- The fixed pivot of a small rocker that keeps two clamp jaws in step, hanging under a steel floor plate.
- Datum: the bottom of a milled seat in the floor, 36 mm across and 1.5 mm deep, with an M12 thread at its centre. Depths are downward.
- The rocker is 12.7 mm thick, or up to 0.75 mm more, and turns on a lined bush of 20 mm bore with a 1.5 mm flange below. It must turn freely.
- The flange rests on a 30 mm washer, 6 mm thick, whose upper face is 20.5 mm down.
- Side load: 5.0 kN when one jaw stops first, acting 24 mm down, so 120 N m of tipping.
- Everything, with any screw head, must end above 47 mm, where the boxes are.
- Slow turns of about 95°. 60 a year.

Tipping decides this pin. A plain 20 mm stud would rock in its thread, so the pin has a collar 35.8 mm across and 5 mm thick that sits in the milled seat. An M12 screw through its 12.5 mm bore draws it up with about 30 kN. The collar's edge lifts only at F(D² + d²)/8D, about 150 N m, against 120. The seat's rim stops it sliding.

The journal is 19.96 mm in diameter and 15.5 mm long. Rocker and flange take 14.2 mm of that, which leaves 1.3 mm of float, enough for plate 0.75 mm over size.

At the collar, bending gives about 144 MPa in the hollow journal, and the screw already presses it with 158 MPa. The sum on one side is near 300 MPa, so I use 42CrMo4. It is turned from bar, drilled through and blackened, which hardly changes the fit.

The model, in build123d:

```python
"""Rocker pin, drawn upside down: z = 0 is the bottom of the floor's seat, and z is the depth below it."""

from build123d import *

LEAD = 0.8  # default chamfer; this pin's are 0.3
SPIGOT_PLAY = 0.2
ROD_PLAY = 0.04
ROCKER_BUSH = (20, 23, 11.5, 30, 1.5)
JOURNAL_L = 15.5
ROCKER_COLLAR = (36, 5)
ROCKER_BORE = 12.5
UP = (Align.CENTER, Align.CENTER, Align.MIN)


def round_bar(d, z0, z1, mode=Mode.ADD):
    with Locations((0, 0, z0)):
        Cylinder(d / 2, z1 - z0, align=UP, mode=mode)


def lead_in(part, *rims, size=LEAD):
    """Chamfers the circular edges given as (diameter, height)."""
    chamfer([e for e in part.edges().filter_by(GeomType.CIRCLE) if any(abs(2 * e.radius - d) < 0.01 and abs(e.arc_center.Z - z) < 0.01 for d, z in rims)], size)


collar, high = ROCKER_COLLAR[0] - SPIGOT_PLAY, ROCKER_COLLAR[1]
journal, end = ROCKER_BUSH[0] - ROD_PLAY, high + JOURNAL_L
with BuildPart() as pin:
    round_bar(collar, 0, high)
    round_bar(journal, high, end)
    Hole(ROCKER_BORE / 2)
    lead_in(pin, (collar, 0), (collar, high), (journal, end), size=0.3)

result = pin.part
```
